Pan and back of an aircraft's only passenger seat. It carries a person of up to 150 kg, or 1.5 kN, and every kilogram counts.

Datum is the seat swivel's axis on its top face. The swivel has four M8 threads at ±150 mm lengthwise and ±190 mm across. Two side plates stand 464 mm apart and are welded to pan and back. The back's rear face starts 205 mm behind the axis and reclines by 12°. A 30 mm square cross bar lies against it, its top edge 608 mm up the back.

The cushions are 50 mm thick: 420 × 360 mm on the pan, 420 mm wide from 60 to 600 mm up the back, and a headrest 260 mm wide from 670 to 810 mm. Two shoulder straps end in steel plates, 56 × 3 mm. These pass through the back 70 mm either side of the middle and lie on top of the bar.

Two seats a year.

Pan and back are one laser-cut sheet with a single fold, so there is no joint where the passenger's weight turns the corner. I take 2 mm of 5052-H32: it folds round its own thickness, welds to the side plates, and is stiffened by them and by the bar. At two a year no press tool pays.

The fold is 78°, which leaves the back reclined by 12°. The back is 820 mm high to cover the headrest, and the pan reaches 215 mm ahead of the swivel's axis, 420 mm in all, to carry the cushion. Corners are rounded to 30 mm.

The strap ends pass through slots of 64 × 12 mm, centred 611 mm up, which leave 4 mm at each side of the plates. Four 9 mm holes take the swivel's screws. Under the cushions, fourteen holes of 96 mm in the back and four of 70 mm in the pan save about 0.6 kg.

The model, in CadQuery:

```python
"""Seat shell, in the aircraft's coordinates: X forward, Y left, Z up. The brief's datum, the swivel's axis on its top face, lies at (975, 0, 520)."""

import math
import cadquery as cq

SEAT_T, SEAT_HALF, SEAT_Z, SEAT_XS, SEAT_BACK, SEAT_RECLINE = 2, 232, 520, (770, 1190), 820, 12
SWIVEL_X = 975
SWIVEL_SCREWS = (300, 380)
BACK_CUSHION = (60, 600)
HEADREST = (670, 810)
STRAP_Y = 70
STRAP_TOP = 608
ANCHOR = (56, 50, 3)
CLEAR = {3: 3.4, 4: 4.5, 5: 5.5, 6: 6.6, 8: 9, 10: 11}  # ISO 273 medium


def setback(angle, t):
    """From a bend's sharp outside corner to where its radius begins."""
    return 2 * t * math.tan(math.radians(abs(angle)) / 2)


lean = 90 - SEAT_RECLINE
bend = setback(lean, SEAT_T)
sin, cos = math.sin(math.radians(SEAT_RECLINE)), math.cos(math.radians(SEAT_RECLINE))


def on_back(height, depth):
    """Point of the side profile, up the back from the sharp corner and in from its rear face."""
    return (SEAT_XS[0] - height * sin + depth * cos, SEAT_Z + height * cos + depth * sin)


pan = cq.Workplane("XY", origin=(SWIVEL_X, 0, SEAT_Z))
# local x to the left, local y up the back
back = cq.Workplane(cq.Plane(origin=(SEAT_XS[0], 0, SEAT_Z), xDir=(0, 1, 0), normal=(cos, 0, sin)))

# the bent sheet, with its outer corners rounded
shell = (
    cq.Workplane("XZ")
    .moveTo(SEAT_XS[1], SEAT_Z)
    .lineTo(SEAT_XS[0] + bend, SEAT_Z)
    .tangentArcPoint(on_back(bend, 0), relative=False)
    .lineTo(*on_back(SEAT_BACK, 0))
    .lineTo(*on_back(SEAT_BACK, SEAT_T))
    .lineTo(*on_back(bend, SEAT_T))
    .tangentArcPoint((SEAT_XS[0] + bend, SEAT_Z + SEAT_T), relative=False)
    .lineTo(SEAT_XS[1], SEAT_Z + SEAT_T)
    .close()
    .extrude(SEAT_HALF, both=True)
)
shell = shell.faces(">X").edges("|Z").fillet(30)
shell = shell.faces(">Z").edges("not |Y").fillet(30)

# holes in the pan
shell = (
    shell.copyWorkplane(pan)
    .rarray(*SWIVEL_SCREWS, 2, 2)
    .circle(CLEAR[8] / 2)
    .cutBlind(SEAT_T)
    .copyWorkplane(pan)
    .rarray(110, 110, 2, 2)
    .circle(35)
    .cutBlind(SEAT_T)
)

# holes in the back
strap_slot = cq.Sketch().rect(ANCHOR[0] + 8, 12).vertices().fillet(4)
shell = (
    shell.copyWorkplane(back)
    .pushPoints([(-STRAP_Y, STRAP_TOP + 3), (STRAP_Y, STRAP_TOP + 3)])  # the shoulder straps' ends pass to the bar
    .placeSketch(strap_slot)
    .cutBlind(SEAT_T)
    .copyWorkplane(back)
    .center(0, sum(BACK_CUSHION) / 2)
    .rarray(140, 130, 3, 4)
    .circle(48)
    .cutBlind(SEAT_T)
    .copyWorkplane(back)
    .center(0, sum(HEADREST) / 2)
    .rarray(120, 1, 2, 1)
    .circle(48)
    .cutBlind(SEAT_T)
)

result = shell
```
